Each brush of a panel-washing robot turns at 300 rpm under a hood 1,100 mm wide. Between the brush and the tracks the hood stops well above the glass, and dirty water would spray onto the tracks. This part closes that opening.

The hood's edge there is an upright lip, from 96 to 122 mm above the glass. Four M5 screws pass through it at 107 mm height, 165 and 495 mm to each side of the middle. A clamp strip 22 mm high, centred on the screws, presses your part to the lip. When the brush is set to its lowest, the lip comes down by 4 mm. The robot also drives over panel frames that stand slightly above the glass.

It must not scratch glass. Water, strong sun and heat all day. 100 a year.

Something that hangs this close to glass and meets panel frames has to give way, so it is a rubber sheet. EPDM stands sun and water. At 2 mm it bends easily over a frame's edge.

It is a plain rectangle, 1,100 mm wide like the hood and 112 mm high, laser-cut with 2 mm corner radii. The lower edge hangs 6 mm above the glass. With the brush at its lowest, 2 mm is left, so the skirt doesn't drag on flat glass or wipe dirt along. Most of the spray meets the sheet; what runs through the gap is low and slow.

The upper edge ends 11 mm above the screws, level with the clamp strip, so the rubber is held over the strip's full height. Four 5.5 mm holes take the screws. The strip, not the holes, spreads the grip between them.

CAD program (FreeCAD, mm):

```python
"""Inner skirt. The origin is in the middle of the screws' row, 107 mm above the glass, on the face that lies against the lip; y points up."""

import FreeCAD as App
import Part
from FreeCAD import Vector

CLEAR = {3: 3.4, 4: 4.5, 5: 5.5, 6: 6.6, 8: 9, 10: 11}  # ISO 273 clearance holes
HOOD_X = 545
END_T = 5
END_OUT = HOOD_X + END_T
SKIRT_T = 2
SKIRT_BOTTOM = 6
STRIP_W = 22
INNER_ROW_Z = 107
INNER_STRIP_XS = (-495, -165, 165, 495)

row_z = INNER_ROW_Z
xs = INNER_STRIP_XS

bottom = SKIRT_BOTTOM - row_z
skirt = Part.makeBox(2 * END_OUT, STRIP_W / 2 - bottom, SKIRT_T, Vector(-END_OUT, bottom, 0))
corners = [e for e in skirt.Edges if e.BoundBox.ZLength > SKIRT_T / 2]
skirt = skirt.makeFillet(2, corners)

holes = [Part.makeCylinder(CLEAR[5] / 2, SKIRT_T + 2, Vector(x, 0, -1)) for x in xs]
skirt = skirt.cut(holes)

result = skirt
Part.show(result)
```
